- The outer skin of the right wall of a dragon's head, made of cardboard. It also holds the motor that opens the jaw.
- Datum: the jaw's axis; x to the rear, y to the right, z up, mm.
- The head's outside runs in plan from (-98, 9.5) to (-19, 26), then straight back to x = 34. The neck's wall laps over the rear of it and is glued there; its front edge slants from x = 15 at the mouth's line to x = 6.1, right beside the motor, at z = 11.5.
- The mouth's line is at z = -10.5. A cover lies on the top edge: z = 8 at the nose, rising by 15 degrees to 26.2 at x = -30, then level to x = 19.
- Motor: case 12.2 mm along x and 23 mm along z, from z = -6 to 17, passing through the wall. Its ears, 32 mm overall, bear on the outside.
- Eye: a 5 mm lamp, 59.7 mm from the nose along the slanting wall, at z = 17. A frill's tab is glued from 63 to 68 mm.
- Load: 0.18 N m if the jaw jams.
- One needed.

I make it from 0.4 mm card, the facing of a laminated wall, cut by laser with all its openings. The wall turns by only 11.8 degrees at the temple, so a 30 mm radius there needs no crease, and the card follows its core.

The motor's window is 12.4 x 23.2 mm, 0.1 mm clear all round, so the case can't twist far before the edges hold it. The ears overlap the window by 4.4 mm at each end, and that is their glue area. The lower ear ends level with the mouth's edge. A jammed jaw puts 0.18 / 0.028 = 6.4 N on each ear, taking their centres as 28 mm apart.

Above the window 9 mm of card is left, and below it 4.4 mm, which makes the lower strip the weak place.

The eye's hole is 5.1 mm for a push fit. It ends at 62.3 mm along the wall, just short of the frill's tab. The rear edge steps down behind x = 19.

The model, in build123d:

```python
"""Right head outer liner."""

from math import atan2, cos, degrees, radians, tan
from build123d import *

BOARD = 4
LINER = 0.4
CARTON_H = 85
SERVO_L = 23
SERVO_W = 12.2
SERVO_NOSE = 6
SERVO_FIT = 0.2
NECK_W = 60
NECK_IN = NECK_W / 2 - BOARD
NOSE, NOSE_Y, NOSE_TOP, LIP, SNOUT_SLOPE = -98, 9.5, 8, -10.5, 15
TEMPLE, BROW, CROWN_END, HEAD_END = -19, -30, 19, 34
CROWN_Z = NOSE_TOP + (BROW - NOSE) * tan(radians(SNOUT_SLOPE))
SNOUT_TAPER = degrees(atan2(NECK_IN - NOSE_Y, TEMPLE - NOSE))
CROWN = [(NOSE, LIP), (NOSE, NOSE_TOP, 1.5), (BROW, CROWN_Z, 20), (CROWN_END, CROWN_Z)]
HEAD_SIDE = [*CROWN, (CROWN_END, 14), (HEAD_END, 10), (HEAD_END, LIP)]
HEAD_PLAN = [(NOSE, -NOSE_Y), (TEMPLE, -NECK_IN, 30), (HEAD_END, -NECK_IN)]
EYE_ALONG = 59.7
EYE_Z = 17
EYE_HOLE = 5.1
PIVOT_HOLE = 4.2


def left(way):
    return Vector(-way.Y, way.X)


def course(corners, closed=False):
    """Lines and arcs through the corners, in order."""
    points, spans = [Vector(*c[:2]) for c in corners], []
    for k, (corner, p) in enumerate(zip(corners, points)):
        if len(corner) < 3 or not closed and k in (0, len(points) - 1):
            spans.append((p, None, p))
            continue
        a, b = (p - points[k - 1]).normalized(), (points[(k + 1) % len(points)] - p).normalized()
        half = radians(a.get_angle(b)) / 2
        run, rise = corner[2] * tan(half), corner[2] * (1 / cos(half) - 1)
        spans.append((p - a * run, p + (b - a).normalized() * rise, p + b * run))
    edges = []
    for k, (start, middle, end) in enumerate(spans):
        if middle is not None:
            edges.append(Edge.make_three_point_arc(start, middle, end))
        if closed or k < len(spans) - 1:
            edges.append(Edge.make_line(end, spans[(k + 1) % len(spans)][0]))
    return edges


def shape(corners):
    """The face inside an outline, looking up."""
    face = Face(Wire(course(corners, closed=True)))
    return face if face.normal_at().Z > 0 else -face


def beside(edges, offset):
    """A course moved to its left."""
    rows = [[e @ t + left(e % t) * offset for t in (0, 0.5, 1)] for e in edges]
    return [Edge.make_line(a, c) if e.geom_type == GeomType.LINE else Edge.make_three_point_arc(a, b, c) for e, (a, b, c) in zip(edges, rows)]


def between(one, other):
    return Face(Wire([*one, Edge.make_line(one[-1] @ 1, other[-1] @ 1), *other[::-1], Edge.make_line(other[0] @ 0, one[0] @ 0)]))


def strip(edges, near, far):
    """The section of a sheet that lies between two offsets to the left of a course."""
    return between(beside(edges, near), beside(edges, far))


def upright(frame, y):
    """The place of a flat piece that stands along a frame's x and z, from y toward -y."""
    return frame * Pos(0, y, 0) * Rot(90, 0, 0)


SNOUT = Pos(NOSE, -NOSE_Y, 0) * Rot(0, 0, -SNOUT_TAPER)


def head_ply(section, right, is_fluting=False):
    """One ply of a side wall, with the eye's hole, and the servo's window on the right or the pivot's hole on the left."""
    with BuildPart() as part:
        extrude(section, CARTON_H, both=True)
        extrude(Plane.XZ * shape(HEAD_SIDE), NECK_W, both=True, mode=Mode.INTERSECT)
        with Locations(upright(SNOUT, 0) * Pos(EYE_ALONG, EYE_Z)):
            Cylinder(EYE_HOLE / 2, 3 * BOARD, mode=Mode.SUBTRACT)
        with BuildSketch(Plane.XZ):
            if right:
                with Locations((0, -SERVO_NOSE - SERVO_FIT / 2)):
                    Rectangle(SERVO_W + SERVO_FIT, CARTON_H if is_fluting else SERVO_L + SERVO_FIT, align=(Align.CENTER, Align.MIN))
            else:
                Circle(PIVOT_HOLE / 2)
        extrude(amount=NECK_W, mode=Mode.SUBTRACT)
        if right:
            mirror(about=Plane.XZ, mode=Mode.REPLACE)
    return part.part


offset = 0
right = True

result = head_ply(strip(course(HEAD_PLAN), offset, offset + LINER), right)
```
